- Strap that closes a padded forearm cuff, which carries the motors of a powered glove. Two straps share the work; 40 a year.
- Datum: the cuff's axis, with its slit at 0°. The cuff is 66.8 mm across outside on the smallest arm.
- Before the slit, a motor rail covers the cuff. Under it is a pocket 20.6 mm high and 1.7 mm deep, from 55° to about 8° before the slit. The strap can be sewn to the cuff there.
- After the slit the cuff's face is loop cloth, free for about 90° up to the next rail.
- Arms measure 182 to 240 mm round.
- Tension: 22 N in each strap, so that the cuff doesn't slip under the glove's pull.
- The wearer opens and closes it with the other hand, many times a day.

The strap has to bridge a slit that widens by 240 - 182 = 58 mm on the largest arm, yet not run under the next rail on the smallest. Hook tape does both: its spare end is turned back on itself and let out when needed.

I cut it by laser from tape 1.5 mm thick and 20 mm wide, which fits the pocket with 0.3 mm to spare above and below, and 0.2 mm in depth. The first 55°, about 33 mm, is sewn to the cuff, most of it under the rail. The next 80°, about 48 mm, crosses the slit and hooks on the flank. That is 9.5 cm² for 22 N, or 2.3 N/cm².

There the tape turns back round a 1.5 mm inside radius, and 65° of it, about 44 mm, lies loose above. This is the reserve for thick arms, and the tab that the wearer pulls. With the 11 mm in the fold, 48 + 11 + 44 = 103 mm of tape lies beyond the sewn part. On the largest arm the slit takes about 59 mm of it. With 20 mm kept for fold and tab, 24 mm still hooks: 4.8 cm², or 4.6 N/cm², about half of the 10 N/cm² that common hook tape holds in shear. The fold ends at about 88°, just short of the rail.

The model, in CadQuery:

```python
"""Cuff closure, about the cuff's axis. Its sewn end starts on the x axis, so the slit lies at 55 degrees here; z = 0 is the strap's lower edge."""

import cadquery as cq

ARM_R = 29
TAPE = 1.5
CUFF_R = ARM_R - 0.6
CUFF_T = 5
CLOSURE_H = 20
CLOSURE_SEWN, CLOSURE_HOOKED, CLOSURE_SPARE = 55, 80, 65  # degrees round the cuff
CLOSURE_FOLD_R, CLOSURE_FOLD_L = 1.5, 2


def wrap(r, thickness, height, angle):
    """Cloth laid round the arm, from the x axis on."""
    return (
        cq.Workplane("XZ")
        .moveTo(r, 0)
        .rect(thickness, height, centered=False)
        .revolve(angle, (0, 0, 0), (0, 1, 0))
    )


r, turn, fold = CUFF_R + CUFF_T, CLOSURE_SEWN + CLOSURE_HOOKED, CLOSURE_FOLD_R + TAPE
bend = (
    cq.Workplane("XY")
    .moveTo(r, 0)
    .lineTo(r, CLOSURE_FOLD_L)
    .threePointArc((r + fold, CLOSURE_FOLD_L + fold), (r + 2 * fold, CLOSURE_FOLD_L))
    .lineTo(r + 2 * fold, 0)
    .lineTo(r + 2 * fold - TAPE, 0)
    .lineTo(r + 2 * fold - TAPE, CLOSURE_FOLD_L)
    .threePointArc((r + fold, CLOSURE_FOLD_L + CLOSURE_FOLD_R), (r + TAPE, CLOSURE_FOLD_L))
    .lineTo(r + TAPE, 0)
    .close()
    .extrude(CLOSURE_H)
    .rotate((0, 0, 0), (0, 0, 1), turn)
)
spare = wrap(r + 2 * fold - TAPE, TAPE, CLOSURE_H, CLOSURE_SPARE).rotate(
    (0, 0, 0), (0, 0, 1), turn - CLOSURE_SPARE
)
strap = wrap(r, TAPE, CLOSURE_H, turn).union(bend).union(spare)

result = strap
```
